This is the left side of a forced-air rack power supply, joining floor, cover, end panels and rack ear. Measure x inward from its outer face, y from its front end and z from the floor's top, in mm.

Requirements:
- Length 584; floor and cover are 171.5 apart.
- M4 screws come up through the floor and down through the cover at x 9.9, y 54, 217, 380 and 543.
- The ear lies outside; its M4 screws pass at y 32, z 25.5, 85.5 and 145.5 into nuts on the front panel.
- The rear panel has M4 nuts inside at y 552, same heights; nothing may stand out there.
- Both end panels fill the full height from 6 to 12 mm in from the wall's ends.
- Let out 75 m³/h at under 5 m/s, above units 80 mm tall; no opening wider than 12 mm.
- 300 a year.

Screws arrive from above and below, so the wall is a channel: 2.5 mm 5052 aluminium, punched and folded, with a 20 mm flange at top and bottom. Each flange has four 5.4 mm holes for pressed-in M4 nuts. The flanges stop 13 mm short of both ends, which clears the full-height corners of the end panels.

The front screws have their heads in the ear, so they need only plain 4.5 mm holes. The three at the rear are countersunk in the wall itself.

For the air there are 60 upright slots of 23 × 4 mm, in two fields and all above the 80 mm units. They open 5,300 mm², and 0.0208 m³/s through that is 3.9 m/s. One slot size means one punch, and the 4 mm webs are wider than the sheet is thick, so they stay flat. Powder coat finishes it, with the nut holes and screw seats bare to carry the earth.

The model, in CadQuery:

```python
"""Left wall. Here z starts at the floor's underside, 3 mm below the floor's top."""

import cadquery as cq

HEIGHT = 177
CASE_W = 431.8
DEPTH = 584
FLOOR_T = 3
WALL_T = 2.5
WALL_H = HEIGHT - FLOOR_T - WALL_T
MID_Z = FLOOR_T + WALL_H / 2
WALL_FLANGE = 20
WALL_NOTCH = 13
LID_SCREW_X, LID_SCREW_Y, LID_SCREW_PITCH = 206, 54, 163
SIDE_SCREW_Y, SIDE_SCREW_PITCH = 32, 60
VENT_YS, VENT_Z, VENT_L, VENT_W, VENT_PITCH, VENT_COUNT = (250, 420), 127, 23, 4, (8, 27), (15, 2)
CLEAR = {3: 3.4, 4: 4.5, 5: 5.5, 6: 6.6}
CLINCH_HOLE = {3: 4.2, 4: 5.4}
COUNTERSINK = 8.6

LID_SCREWS = [(CASE_W / 2 - LID_SCREW_X, LID_SCREW_Y + i * LID_SCREW_PITCH) for i in range(4)]
SIDE_SCREW_ZS = [HEIGHT / 2 + i * SIDE_SCREW_PITCH for i in (-1, 0, 1)]


def block(x, height, radius):
    """A block from x to the flange ends, rounded along its two edges at x."""
    return (
        cq.Workplane("XY", origin=(x, 0, MID_Z))
        .box(WALL_FLANGE - x, DEPTH, height, centered=(False, False, True))
        .edges("|Y and <X")
        .fillet(radius)
    )


wall = block(0, WALL_H, 2 * WALL_T).cut(block(WALL_T, WALL_H - 2 * WALL_T, WALL_T))

# the flanges end behind the panels
notches = (
    cq.Workplane("YZ", origin=(0, DEPTH / 2, MID_Z))
    .rarray(DEPTH, WALL_H, 2, 2)
    .rect(2 * WALL_NOTCH, 5 * WALL_T)
    .extrude(WALL_FLANGE)
)
wall = wall.cut(notches)

for y in VENT_YS:
    vents = (
        cq.Workplane("YZ", origin=(0, y, VENT_Z))
        .rarray(*VENT_PITCH, *VENT_COUNT)
        .slot2D(VENT_L, VENT_W, 90)
        .extrude(WALL_FLANGE)
    )
    wall = wall.cut(vents)

ear_holes = (
    cq.Workplane("YZ")
    .pushPoints([(SIDE_SCREW_Y, z) for z in SIDE_SCREW_ZS])
    .circle(CLEAR[4] / 2)
    .extrude(WALL_FLANGE)
)
wall = wall.cut(ear_holes)

result = (
    wall.copyWorkplane(cq.Workplane("ZY"))
    .pushPoints([(z, DEPTH - SIDE_SCREW_Y) for z in SIDE_SCREW_ZS])
    .cskHole(CLEAR[4], COUNTERSINK, 90)
    .copyWorkplane(cq.Workplane("XY", origin=(0, 0, HEIGHT)))
    .pushPoints(LID_SCREWS)
    .hole(CLINCH_HOLE[4])
)
```
